Between a gripper's drive housing and the column that carries its fingers stands one plate. Datum: its front face, x = 0, and the central axis; mm.

- Tube behind: 84 outside, 2 wall, ends at x = -5, pressed on with about 215 N.
- Servo frame: 41.5 square, front at x = -4, M3 threads at ±17, ±17. A cable duct adjoins it below, reaching 27 from the axis.
- Column in front: 30 square, starts at x = 0. Each side has a T-slot, 8.2 wide at the mouth, 16.5 wide from 12.8 to 10.3 out, narrowing at 45° to 7.9 at 6 out. M3 threads in the slot floors at x = 5.
- Sliders in those slots must stop at x = 10.5, 230 N each.
- Four racks, 6 wide and 5 high, pass through, centred 28 out and 4.25 aside.
- Flat cables pass through a 6.8 centre hole.
- Carries 0.3 kg, 180 ahead.
- Make 10 yearly.

Everything here is a matter of position, so one printed piece locates it all. PA12 is printed flat, which keeps the tube's seat round.

The disc is 88 mm across and 9 mm thick. A recess 4 mm deep takes the tube with 0.25 mm a side, and its 5 mm floor takes the clamping force. A further 1 mm pocket centres the frame and receives the duct's end.

Four T-shaped tongues stand on the front and enter the column's slots with 0.15 mm a side. One M3 screw through each holds the column. They are 10.5 mm long, so their ends are also the sliders' stops, and no extra part is needed.

The rack windows are 6.5 x 5.5 mm: 0.25 mm of play all round, with a flare at the front. The frame's screw heads sit in counterbores.

The part in build123d (millimetres):

```python
"""Front plate."""

import math
from functools import cache
from build123d import *

PLAY = 0.25  # a side, where a printed face slides
SNUG = 0.15  # a side, where a printed face locates
LEAD_IN = 0.5
M3_CLEAR = 3.4
PIVOT_BORE = 3.3
PLATE_D, PLATE_EDGE, RIM_EDGE = 88, 2, 0.6
FRONT_T, FRONT_FLOOR = 9, 5
TUBE_D = 84
SERVO_W = 20
SPLINE_FOOT = 13
SERVO_Y, SERVO_Z = -10.75, 10
FRAME_HALF = SERVO_W / 2 - SERVO_Y
FRAME_FRONT = -4
FRAME_SCREW_AT = 17
DUCT_H = 6.25
DUCT_FLOOR = -FRAME_HALF - DUCT_H
MODULE = 1
TEETH = 26
FACE_W = 5
PITCH_R = MODULE * TEETH / 2
HUB_H = 2.5
RACK_Z = SERVO_Z + SPLINE_FOOT + HUB_H
RACK_H = 6
RACK_Y = SERVO_Y + PITCH_R - MODULE + RACK_H / 2
GUIDE_Y = RACK_Y + RACK_H / 2 + 0.3
COLUMN = 30
COLUMN_BORE = 6.8
SLOT_W, SLOT_LIP, SLOT_ROOM, SLOT_WALL, SLOT_FLOOR = 8.2, 2.2, 16.5, 2.5, 6
TONGUE_L, TONGUE_TOP, TONGUE_SCREW = 10.5, 13.5, 5
CENTRED_LOW = (Align.CENTER, Align.CENTER, Align.MIN)
CHAINS = [Rot(90 * k, 0, 0) for k in range(4)]


def block(x, y, z, mode=Mode.ADD):
    """A box between two values on each axis, in the part being built."""
    with Locations((sum(x) / 2, sum(y) / 2, sum(z) / 2)):
        Box(abs(x[1] - x[0]), abs(y[1] - y[0]), abs(z[1] - z[0]), mode=mode)


def t_slot(play=0.0, top=COLUMN / 2):
    """Outline of the column's upper slot, or of what fits it with that play."""
    lip = COLUMN / 2 - SLOT_LIP
    knee, slant = lip - SLOT_WALL, play * math.tan(math.radians(22.5))
    half = [(SLOT_W / 2 - play, top), (SLOT_W / 2 - play, lip - play), (SLOT_ROOM / 2 - play, lip - play),
            (SLOT_ROOM / 2 - play, knee + slant), (SLOT_ROOM / 2 - knee + SLOT_FLOOR - slant, SLOT_FLOOR + play)]
    return [(-y, z) for y, z in half] + half[::-1]


@cache
def tongues():
    """Four T-shaped tongues that enter the column's slots, from x = 0 along X."""
    with BuildPart() as part:
        with BuildSketch(Plane.YZ):
            with PolarLocations(0, 4):
                Polygon(*t_slot(SNUG, TONGUE_TOP), align=None)
        extrude(amount=TONGUE_L)
        chamfer(part.edges().group_by(Axis.X)[-1], LEAD_IN)
        with Locations(*[chain * Pos(TONGUE_SCREW, 0, 0) for chain in CHAINS]):
            Cylinder(PIVOT_BORE / 2, COLUMN, align=CENTRED_LOW, mode=Mode.SUBTRACT)
    return part.part


with BuildPart() as plate:
    with BuildSketch(Plane.YZ):
        Circle(PLATE_D / 2)
    extrude(amount=-FRONT_T)
    fillet(plate.edges().group_by(Axis.X)[-1], PLATE_EDGE)
    fillet(plate.edges().group_by(Axis.X)[0], RIM_EDGE)
    with BuildSketch(Plane.YZ.offset(-FRONT_T)):
        Circle(TUBE_D / 2 + PLAY)
    extrude(amount=FRONT_T - FRONT_FLOOR, mode=Mode.SUBTRACT)
    chamfer(plate.edges().group_by(Axis.X)[0].sort_by(SortBy.RADIUS)[0], LEAD_IN)
    # a pocket pilots the frame and takes the duct's end
    side = FRAME_HALF + SNUG
    block((-FRONT_FLOOR, FRAME_FRONT), (-side, side), (-side, side), Mode.SUBTRACT)
    block((-FRONT_FLOOR, FRAME_FRONT), (-side, -GUIDE_Y + SNUG), (DUCT_FLOOR - SNUG, 0), Mode.SUBTRACT)
    # rack windows, flared toward the front
    for chain in CHAINS:
        with BuildSketch(Plane(chain * Location(Plane.YZ))) as window:
            with Locations((RACK_Y, RACK_Z + FACE_W / 2)):
                Rectangle(RACK_H + 2 * PLAY, FACE_W + 2 * PLAY)
        extrude(amount=-FRONT_T, mode=Mode.SUBTRACT)
    chamfer([e for wire in plate.faces().sort_by(Axis.X)[-1].inner_wires() for e in wire.edges()], LEAD_IN)
    with Locations(Plane.YZ):
        Hole(COLUMN_BORE / 2)
        with GridLocations(2 * FRAME_SCREW_AT, 2 * FRAME_SCREW_AT, 2, 2):
            CounterBoreHole(M3_CLEAR / 2, 3, 1.5)
    add(tongues())

result = plate.part
```
